Inside a benchtop vacuum oven, an opening 288 mm wide and 296 high in a sheet-steel wall gives access to two heaters, and this cover closes it from the wiring side and keeps in the insulation blocks, whose faces lie 2.5 mm behind the wall's near face. From the opening's centre, M4 studs stand out of the wall at 100 mm either side, 157 up, and on the centre line 157 down; the rim of a 25 mm grommet, centred 161 toward the front and 105 up, has to stay free, and cable bundles pass 193 above and 184 below. It bears only its own weight, must be earthed, and has to come off for service without a wire being touched; 600 a year.

Nothing loads this cover but its own weight, so it is a flat plate of 1 mm galvanised steel, punched in one operation with no folds. It weighs 294 × 330 × 1 mm³ × 7.85 g/cm³ = 0.76 kg.

The overlap differs by side. Toward the front, the grommet's rim begins only 4.5 mm from the opening. The plate therefore laps the wall by 3 mm at the sides and stays 1.5 mm clear of the grommet. Above and below it laps by 17 mm, which takes in the studs and leaves 8 mm of sheet beyond their centres. It still ends well short of both cable bundles.

The three holes are 5 mm for M4 studs, so the plate drops on without fitting. It hangs on the upper two while the nuts are put on. Being bare zinc, it is earthed through the studs and needs no lead of its own, and no wire is fixed to it.

The model, in build123d:

```python
"""Hatch cover. Hangs on three studs of the partition. No wire is fixed to it or crosses it.

Drawn in its place in the oven: x runs back from the cabinet's front, y inward from its service side, z up from the bench.
The opening's centre lies at x = 235, z = 291.5, and the wall's near face at y = 168.
"""

from build123d import *

COVER = 1
CAB_H = 553
FOOT_H = 15
MID_Z = FOOT_H + CAB_H / 2
CLEAR = 5
PARTITION_Y = 168
FLANGE_X = 24
HEATER_XS = (131, 291)
SPREADER_W = 120
SPREADER_H = 290
ACCESS_W = SPREADER_W + 6
ACCESS_H = SPREADER_H + 4
HATCH_X, HATCH_W, HATCH_H = FLANGE_X + sum(HEATER_XS) / 2, HEATER_XS[1] - HEATER_XS[0] + ACCESS_W + 2, ACCESS_H + 2  # in the partition
HATCH_COVER_W, HATCH_COVER_H = HATCH_W + 6, HATCH_H + 34
HATCH_STUDS = [(HATCH_X + a * 100, MID_Z + b * (HATCH_H / 2 + 9)) for a, b in ((-1, 1), (1, 1), (0, -1))]


def at_y(y):
    """The plane across y; its sketch axes are x and z."""
    return Plane.XZ.offset(-y)


def rectangles(plane, places, w, h, r=0):
    with BuildSketch(plane) as sketch:
        with Locations(*places):
            RectangleRounded(w, h, r) if r else Rectangle(w, h)
    return sketch.sketch


def holes(plane, places, d, depth=4):
    """Holes square to a plane in the piece being built, that deep to each side."""
    with Locations(plane), Locations(*places):
        Hole(d / 2, depth)


face = at_y(PARTITION_Y)
with BuildPart() as part:
    extrude(rectangles(face, [(HATCH_X, MID_Z)], HATCH_COVER_W, HATCH_COVER_H), COVER)
    holes(face, HATCH_STUDS, CLEAR)

result = part.part
```
